At the shoulder of a palletizing robot, the lower arm's foot ends in a flat round face 300 mm across with a 244 mm opening, where the main cable harness enters. The part closes that opening and holds the harness on the shoulder's axis: a split gland with an M40 thread, 14 mm long, and a 48 mm shoulder, clamped by a 7 mm nut. Six M5 threads stand in the face on a 272 mm circle, the first at 30°. The arm swings through 125°, and the 30 mm harness flexes in a loop outside. Dusty indoor air; 200 a year.

The harness only tugs at the cover as its loop flexes, so a plain disc of 2 mm S235 serves. It is laser-cut, tumbled and painted.

At 290 mm across it stays 5 mm inside the arm's edge all round and leaves 6 mm of metal outside the 5.5 mm screw holes. It overlaps the 244 mm opening by 23 mm.

The gland's hole is 40.5 mm, in the centre, because on the shoulder's axis the harness turns with the arm but doesn't travel. The gland's 14 mm thread passes the 2 mm sheet and its 7 mm nut with 5 mm over. There is no gasket: the cover keeps out splashes and hands, and fine dust can still creep in at the rim.

The model, in build123d:

```python
"""Foot cover."""

import math
from dataclasses import dataclass, replace
from build123d import *

UP = Vector(0, 0, 1)
CLEARANCE = {3: 3.4, 4: 4.5, 5: 5.5, 6: 6.6, 8: 9, 10: 11, 12: 13.5, 16: 17.5}
COUNTERBORE = {4: 8, 5: 9.5, 6: 11, 8: 14, 10: 18, 12: 20, 16: 26}


def polar(radius, angle, z=0):
    return Vector(radius * math.cos(math.radians(angle)), radius * math.sin(math.radians(angle)), z)


def circle(pcd, count, z=0, start=0):
    return tuple(polar(pcd / 2, start + 360 * k / count, z) for k in range(count))


def spot(place, x=0, y=0, z=0):
    return (place * Pos(x, y, z)).position


def heading(place, x=0, y=0, z=1):
    return spot(place, x, y, z) - place.position


@dataclass(frozen=True)
class Holes:
    """Like holes from the points at, against the direction out. kind: tap, clear (for a screw), ream, bore or drill.
    sink: a counterbore or spot face that rises so far above those points."""
    kind: str
    size: float
    at: tuple
    out: Vector
    depth: float
    sink: float = 0
    through: bool = False
    sink_d: float = 0

    @property
    def d(self):
        return CLEARANCE[self.size] if self.kind == "clear" else self.size

    @property
    def counterbore(self):
        return self.sink_d or COUNTERBORE[self.size]

    def on(self, place):
        return replace(self, at=tuple(spot(place, *p) for p in self.at), out=heading(place, *self.out))

    def places(self, place=Location(), lift=0):
        return [place * Location(Plane(p + self.out * lift, z_dir=self.out)) for p in self.at]

    def tapped(self, depth, through=False):
        """The threads that these screws meet where they leave their clearance holes."""
        return Holes("tap", self.size, tuple(p - self.out * self.depth for p in self.at), self.out, depth, through=through)


COVER_SHEET = 2
FOOT_COVER_D = 290
GLAND = 40
FOOT_COVER_BOLTS = Holes("clear", 5, circle(272, 6, COVER_SHEET, 30), UP, COVER_SHEET)


def disc(d, z0, z1, mode=Mode.ADD):
    with Locations((0, 0, (z0 + z1) / 2)):
        Cylinder(d / 2, abs(z1 - z0), mode=mode)


def bore(d, z0, z1):
    disc(d, z0, z1, Mode.SUBTRACT)


def drill(*patterns):
    for holes in patterns:
        with Locations(*holes.places()):
            bore(holes.d, -holes.depth - holes.through, 0.5 * holes.through)
            if holes.sink:
                bore(holes.counterbore, 0, holes.sink)


def through(body, place, way, *points):
    """Points that a cable passes in one direction."""
    return [(body, spot(place, *p), heading(place, *way).normalized()) for p in points]


with BuildPart() as cover:
    disc(FOOT_COVER_D, 0, COVER_SHEET)
    bore(GLAND + 0.5, 0, COVER_SHEET)
    drill(FOOT_COVER_BOLTS)

result = cover.part
```
